- Closes the back of a small plastic camera housing on a robot that is wiped with disinfectant.
- Housing rim: 120 × 66 mm outside with 7 mm corners, 115 × 61 mm inside with 4.5 mm corners.
- Two round posts, 8 mm across, end flush with the rim at 52 mm either side of centre and 8 mm above it. Each takes a 2.9 mm thread-forming screw.
- A radio inside must not be screened.
- Comes off for service with a screwdriver. With only two screws, it must not shift or turn.
- 20 a year.

Two screws 104 mm apart keep the lid from shifting or turning: their holes leave only 0.25 mm round each. Until they are in, something else has to place the lid. A rim on its inner face, 2 mm high and 2 mm wide, fits inside the housing with 0.3 mm of play all round. That holds it in place for the screws and covers most of the joint against a wet cloth, though it is no seal.

The rim would foul the two posts, so it is cut away round each, over 14 × 12 mm. That leaves 12 mm of the joint at each side with no rim behind it, closed only by the plate lying on the housing's edge. The screws pass through 3.4 mm holes and pull the plate down on post and rim together.

The plate is 2.5 mm thick and follows the housing's outline, with its outer edge rounded by 1.5 mm so cloths do not catch. Nylon lets the radio through. Printing in PA12 makes the rim and its gaps at no extra cost.

CAD program (build123d, mm):

```python
"""Head lid."""

from build123d import *

CLEAR = {2.5: 2.7, 3: 3.4, 4: 4.5, 5: 5.5, 6: 6.6, 8: 9}
SIDES = (-1, 1)
HEAD_W, HEAD_H, HEAD_Z, HEAD_R = 120, 66, 1137, 7
HEAD_WALL = 2.5
HEAD_LID_SCREW = (52, 1145)
UNDER = (Align.CENTER, Align.CENTER, Align.MAX)


def on_head(x, z, depth=0):
    return Pos(-x, z - HEAD_Z, depth)


def holes(places, diameter, depth):
    with Locations(*places):
        Hole(diameter / 2, depth)


def rounded(width, length, radius, place=Location()):
    with BuildSketch(Plane(place)) as sketch:
        RectangleRounded(width, length, radius)
    return sketch.sketch


HEAD_LID_SCREWS = [on_head(s * HEAD_LID_SCREW[0], HEAD_LID_SCREW[1]) for s in SIDES]

inner = (HEAD_W - 2 * HEAD_WALL - 0.6, HEAD_H - 2 * HEAD_WALL - 0.6, HEAD_R - HEAD_WALL)
with BuildPart() as lid:
    extrude(rounded(HEAD_W, HEAD_H, HEAD_R), amount=HEAD_WALL)
    fillet(lid.edges().group_by(Axis.Z)[-1], 1.5)
    extrude(rounded(*inner), amount=-2)
    extrude(rounded(inner[0] - 4, inner[1] - 4, inner[2] - 2), amount=-2, mode=Mode.SUBTRACT)
    with Locations(*HEAD_LID_SCREWS):
        Box(14, 12, 2, align=UNDER, mode=Mode.SUBTRACT)
    holes(HEAD_LID_SCREWS, CLEAR[3], 2 * HEAD_WALL)

result = lid.part
```
